The bed of our folder is a long box, and its two 3 mm webs need cross pieces to keep it square. One pattern has to serve all eight places, so we need 800 a year.

The webs' inner faces are 112 mm apart. The bed plate on top is level, but the floor rises to the right by 1.5 degrees. The inside height is 194 mm in the middle and changes by 26 mm per metre. The box ends at x = -1,590 and 1,590, with a cross piece at each end. The other six stand against gussets at x = ±250, ±750 and ±1,250. Those hang 100 mm down from the bed plate, and each must overlap its cross piece.

The clamp presses up to 84 mm in front of the front web. With 30 kN on a 1,000 mm blank, two gussets share the load, and each passes about 11 kN on to the rear web. Welds run along the box's lower corners.

One height has to suit a box that is 152 mm high inside at its right end and 227 mm at the leftmost gusset. That gusset ends 127 mm above the floor, so the plate must be higher than 127 mm and lower than 152 mm. At 145 mm it overlaps the gusset by 18 mm there and still passes under the bed plate at the right end with 7 mm to spare.

The plate is 112 mm wide, to meet both webs, and is laser-cut from 3 mm S235. Both lower corners are cut off by 8 mm, so that the welds between webs and floor can run past.

The foot is the smallest section: (112 - 16) x 3 = 288 mm². If the plate took the whole 11 kN in shear, that would be 38 MPa, so 3 mm is enough.

The part in FreeCAD (millimetres):

```python
"""Bed diaphragm. Stands on the box's floor between the webs and keeps the box square.

x = 0 is the middle of its thickness, y = 0 the front web's inner face, z = 0 the floor.
"""

import FreeCAD as App
import Part
from FreeCAD import Vector

WEB_YS = (85, 200)
WEB_T = 3
GUSSET_SNIPE = 8
DIAPHRAGM_T, DIAPHRAGM_H = 3, 145

width, snipe = WEB_YS[1] - WEB_YS[0] - WEB_T, GUSSET_SNIPE
outline = [(snipe, 0), (width - snipe, 0), (width, snipe), (width, DIAPHRAGM_H), (0, DIAPHRAGM_H), (0, snipe)]
points = [Vector(-DIAPHRAGM_T / 2, y, z) for y, z in outline]
face = Part.Face(Part.makePolygon(points + points[:1]))

result = face.extrude(Vector(DIAPHRAGM_T, 0, 0))
Part.show(result)
```
